Robot hands with four passive fingers each need this last joint of the finger, 4,000 a year. It is glued onto a peg of EPDM rubber, 6 mm in diameter, that stands 9.5 mm out of the finger's rounded middle joint, which is 14 mm thick and 16.8 mm wide, and it begins 0.5 mm from that joint; the next finger's centre is 20.5 mm away, and the length should look human, up to about 35 mm. It carries no working load, but it knocks against props, drums and people during shows and must neither hurt nor break.

Knocks decide the material: EPDM rubber, pressed in a mould, gives way and springs back where a hard tip would chip or hurt.

The tip is 27 mm long. At the joint it measures 13 x 15.2 mm, a little slimmer than the joint itself, and leaves about 5 mm to the next finger. From there it narrows steadily to a blunt end with a flat of 5 x 6 mm, so it has its largest section at the mouth and slips out of a simple mould.

The socket is 6.1 mm wide and 9 deep, which leaves a 0.1 mm gap for glue on the peg's diameter and about 170 mm² of bonded surface. The thinnest wall round it is about 3.2 mm. Past the peg's end there are 18 mm of solid rubber, so a blow on the tip meets only soft material. The shape is symmetric both ways, and one mould serves every finger of both hands.

The part in CadQuery (millimetres):

```python
"""Fingertip."""

import math
import cadquery as cq

BOND = 0.1


def section(z, half, deep, power):
    """The outline at height z. power: 2 an ellipse, 3 full, 6 nearly square."""
    edges, count = [], 12
    for side in (deep, -deep):

        def point(turn):
            u, v = abs(math.cos(turn)) ** (2 / power), abs(round(math.sin(turn), 12)) ** (2 / power)
            return cq.Vector(half * math.copysign(u, math.cos(turn)), side * v, z)

        fine = [point(math.pi * k / 120) for k in range(121)]
        run = [0]
        for p, q in zip(fine, fine[1:]):
            run.append(run[-1] + (q - p).Length)
        points = []
        for k in range(count + 1):
            s = run[-1] * k / count
            i = min(sum(r <= s for r in run) - 1, 119)
            points.append(fine[i] + (fine[i + 1] - fine[i]) * ((s - run[i]) / (run[i + 1] - run[i])))
        ways = [(point(t + 1e-7) - point(t)).normalized() * (run[-1] / count) for t in (0, math.pi - 1e-7)]
        edges.append(cq.Edge.makeSpline(points, tangents=ways, parameters=list(range(count + 1)), scale=False))
    return cq.Wire.assembleEdges(edges)


def even(rows, count):
    """Rows at even steps, on curves that pass through the given ones and never overshoot them."""
    steps = [math.hypot(b[0] - a[0], max(abs(v - u) for u, v in zip(a[1:3], b[1:3]))) for a, b in zip(rows, rows[1:])]
    rates = [[(v - u) / h for u, v in zip(a, b)] for a, b, h in zip(rows, rows[1:], steps)]
    slopes = [rates[0], *([2 * p * q / (p + q) if p * q > 0 else 0 for p, q in zip(a, b)] for a, b in zip(rates, rates[1:])), rates[-1]]
    out = []
    for i in range(count):
        s, k = i * sum(steps) / (count - 1), 0
        while k < len(steps) - 1 and s > steps[k]:
            s, k = s - steps[k], k + 1
        t, h = s / steps[k], steps[k]
        out.append([(1 + 2 * t) * (1 - t) ** 2 * a + t * (1 - t) ** 2 * h * p + t * t * (3 - 2 * t) * b + t * t * (t - 1) * h * q
                    for a, b, p, q in zip(rows[k], rows[k + 1], slopes[k], slopes[k + 1])])
    return out


# Rows (z, half width, half depth, power)
FINGERTIP = ((-27, 2.5, 3, 2), (-24.5, 4.8, 5.6, 2.5), (-14, 6, 7, 3), (0, 6.5, 7.6, 3.4))
TIP_PEG = (6, 9)

body = cq.Solid.makeLoft([section(*row) for row in even(FINGERTIP, 9)])
peg_hole = cq.Workplane("XY").circle((TIP_PEG[0] + BOND) / 2).extrude(-TIP_PEG[1])

result = cq.Workplane(obj=body).cut(peg_hole)
```
